A sensor board must sit centred behind a servo motor's shaft, without adjustment. This piece holds it. Zero is the flat seat on the motor's rear shield, distances rearward in mm; angles seen from the rear, from +X, with +Y up.

- Shield: seat 60 across, bore 28; hole 2.5 across, 2.1 deep, at (0, 19); three M3 threads on radius 26 at 30, 150 and 270 degrees. Brass sleeves, 4.8 across and 2.5 long, take the screws' force.
- Board: 40 across, 1.6 thick, front face at 11.5. Screw holes 2.6 on radius 16.8 at 30, 150 and 270 degrees, for 2.2 tapping screws. Locating holes 2.0 on radius 17.5 at 60 and 225 degrees.
- A hub 19 across turns on the axis, up to 9.0.
- Sensor within 0.3 of the axis; one way of fitting only.
- 100 °C; 30,000 a year.

Seats, pegs and posts all belong to one moulding, so the board's place depends on a single tool. PBT with 30% glass stays stiff and true at 100 °C.

It is a cup, 43 across, with walls about 1.8 thick. A 27.9 pilot, 2 long, centres it in the shield, and a 2.4 peg sets its angle. Its smallest bore, 24.9, leaves the turning hub 2.9 mm a side.

The board goes onto two 1.9 pegs and into a rim 40.5 across. The pegs stand 2.2 high and the rim 1.4, so the board meets the pegs first and is lined up with them by hand. They are not opposite each other, so it cannot go on turned. Face down it would still find both pegs, but its screw holes then lie 15 degrees off those in the posts, so it fits one way only. All plays together put the sensor at most about 0.13 off the axis.

Three ears, 2.5 thick like the sleeves, take the M3 screws. Three posts carry the board at 11.5, each with a 1.8 hole 8.6 deep for a tapping screw. The posts are cored from below, but only 1.7 deep, which is within the floor. Between each screw hole and the cup's outside 3.7 mm would stay solid, twice the wall, and sink. So the outside has a groove behind each post, 1.9 deep and 2.5 wide at its foot; that leaves about 1.8. It starts just above the ear and is open at the rim, so that the tool can draw it. The rim is broken only at these three grooves, and still guides the board.

The model, in CadQuery:

```python
"""Encoder carrier."""

import math
import cadquery as cq

LEAD_IN = 0.3
WEB_BORE = 28
HOLDER_OD, HOLDER_WALL, HOLDER_H, HOLDER_RIM, HOLDER_PILOT_L, HOLDER_PLAY = 43, 1.8, 11.5, 1.4, 2, 0.1
HOLDER_SCREW_R, HOLDER_EAR_W, HOLDER_EAR_T, HOLDER_START, HOLDER_ROOT_R = 26, 8, 2.5, 30, 0.5
SLEEVE_D = 4.8
POST_R = 16.8
POST_D = 5
POST_HOLE = 1.8
POST_HOLE_L = 8.6
POST_GROOVE_W = 2.5
ENCODER_D = 40
ENCODER_PLAY = 0.5
DOWEL_HOLE, DOWEL_Y, DOWEL_L, DOWEL_PLAY = 2.5, 19, 1.6, 0.1
BOARD_PEG_HOLE, BOARD_PEG_R, BOARD_PEG_ANGLES, BOARD_PEG_L, BOARD_RIB_W = 2, 17.5, (60, 225), 2.2, 2.6


def polar(radius, angle):
    return radius * math.cos(math.radians(angle)), radius * math.sin(math.radians(angle))


HOLDER_SCREWS = [polar(HOLDER_SCREW_R, HOLDER_START + 120 * k) for k in range(3)]
POSTS = [polar(POST_R, HOLDER_START + 120 * k) for k in range(3)]
BOARD_PEGS = [polar(BOARD_PEG_R, angle) for angle in BOARD_PEG_ANGLES]


def turned(points):
    """A (radius, z) outline revolved about Z."""
    return cq.Workplane("XZ").polyline(points).close().revolve(360, (0, 0, 0), (0, 1, 0))


def peg(diameter, length):
    return turned([(0, 0), (diameter / 2, 0), (diameter / 2, length - 0.5), (diameter / 2 - LEAD_IN, length), (0, length)])


def make_encoder_carrier():
    """A cup with a pilot and a peg for the shield, three ears, three posts, two pegs for the board, and a lower rim round it."""
    outer, lean = HOLDER_OD / 2, HOLDER_H * math.tan(math.radians(1))
    spigot, rim, top = (WEB_BORE - HOLDER_PLAY) / 2, (ENCODER_D + ENCODER_PLAY) / 2, HOLDER_H + HOLDER_RIM
    bore = spigot - HOLDER_WALL + 0.3
    corner = outer - HOLDER_WALL - lean

    def ear_root(edge):
        c = edge.Center()
        return 0.1 < c.z < HOLDER_EAR_T + 0.1 and outer - 0.5 < math.hypot(c.x, c.y) < outer + 0.1

    def post_root(edge):
        c = edge.Center()
        near = min(math.hypot(c.x - x, c.y - y) for x, y in POSTS) < 4
        # along the floor, or up the wall
        return near and 0.1 < c.z < HOLDER_H - 0.1 and (c.z < 3 or math.hypot(c.x, c.y) > 18.5)

    carrier = (
        turned([(bore, -HOLDER_PILOT_L), (spigot - 0.3, -HOLDER_PILOT_L), (spigot, 0.5 - HOLDER_PILOT_L), (spigot, 0), (outer, 0), (outer - lean, top), (rim + 0.2, top), (rim, top - 0.4), (rim, HOLDER_H),
                (outer - HOLDER_WALL, HOLDER_H), (corner, HOLDER_WALL), (bore + 0.1, HOLDER_WALL)])
        .edges().filter(lambda e: e.geomType() == "CIRCLE" and abs(e.radius() - corner) < 0.01)
        .fillet(0.8)
    )

    ears = (
        cq.Workplane("XY")
        .polarArray(HOLDER_SCREW_R - HOLDER_EAR_W / 4, HOLDER_START, 360, 3)
        .rect(1.5 * HOLDER_EAR_W, HOLDER_EAR_W)
        .extrude(HOLDER_EAR_T)
        .edges("|Z").fillet(HOLDER_EAR_T)
        .cut(cq.Workplane("XY").circle(outer - 1).extrude(HOLDER_EAR_T))
    )
    carrier = carrier.union(ears).edges().filter(ear_root).fillet(HOLDER_ROOT_R)

    posts = (
        cq.Workplane("XY", origin=(0, 0, 1))
        .polarArray(POST_R + POST_D / 2, HOLDER_START, 360, 3)
        .slot2D(2 * POST_D, POST_D)
        .extrude(HOLDER_H - 1, taper=0.7)
        .intersect(cq.Workplane("XY").circle(outer - 0.7).extrude(top))
    )
    carrier = carrier.union(posts).edges().filter(post_root).fillet(HOLDER_ROOT_R)

    rib = (
        cq.Workplane("XY", origin=(BOARD_PEG_R + BOARD_RIB_W / 2, 0, 1))
        .slot2D(2 * BOARD_RIB_W, BOARD_RIB_W)
        .extrude(HOLDER_H - 1, taper=0.7)
    )
    for angle in BOARD_PEG_ANGLES:
        carrier = carrier.union(rib.rotate((0, 0, 0), (0, 0, 1), angle))
    for x, y in BOARD_PEGS:
        carrier = carrier.union(peg(BOARD_PEG_HOLE - DOWEL_PLAY, BOARD_PEG_L).translate((x, y, HOLDER_H)))
    dowel = peg(DOWEL_HOLE - DOWEL_PLAY, DOWEL_L).rotate((0, 0, 0), (1, 0, 0), 180)
    carrier = carrier.union(dowel.translate((0, DOWEL_Y, 0)))

    # a groove behind each post, from the ear's root out through the rim, leaves one wall's thickness beside the screw hole
    groove = (
        cq.Workplane("XY", origin=(POST_R + POST_HOLE / 2 + 2 * HOLDER_WALL, 0, HOLDER_EAR_T + HOLDER_ROOT_R / 2))
        .placeSketch(cq.Sketch().rect(2 * HOLDER_WALL, POST_GROOVE_W).vertices().fillet(HOLDER_ROOT_R))
        .extrude(HOLDER_H, taper=-0.7)
    )
    for k in range(3):
        carrier = carrier.cut(groove.rotate((0, 0, 0), (0, 0, 1), HOLDER_START + 120 * k))

    # holes for the board's screws, and cores from below
    for x, y in POSTS:
        carrier = carrier.cut(cq.Workplane(obj=cq.Solid.makeCone(
            POST_HOLE / 2 - 0.06, POST_HOLE / 2 + 0.03, POST_HOLE_L, pnt=cq.Vector(x, y, HOLDER_H - POST_HOLE_L))))
    for k in range(3):
        x, y = polar(POST_R + 0.8, HOLDER_START + 120 * k)
        carrier = carrier.cut(cq.Workplane(obj=cq.Solid.makeCone(
            POST_D / 4 + 0.1, POST_D / 4, HOLDER_H - POST_HOLE_L - 1.2, pnt=cq.Vector(x, y, 0))))
    return carrier.cut(cq.Workplane("XY").pushPoints(HOLDER_SCREWS).circle(SLEEVE_D / 2).extrude(HOLDER_H))


result = make_encoder_carrier()
```
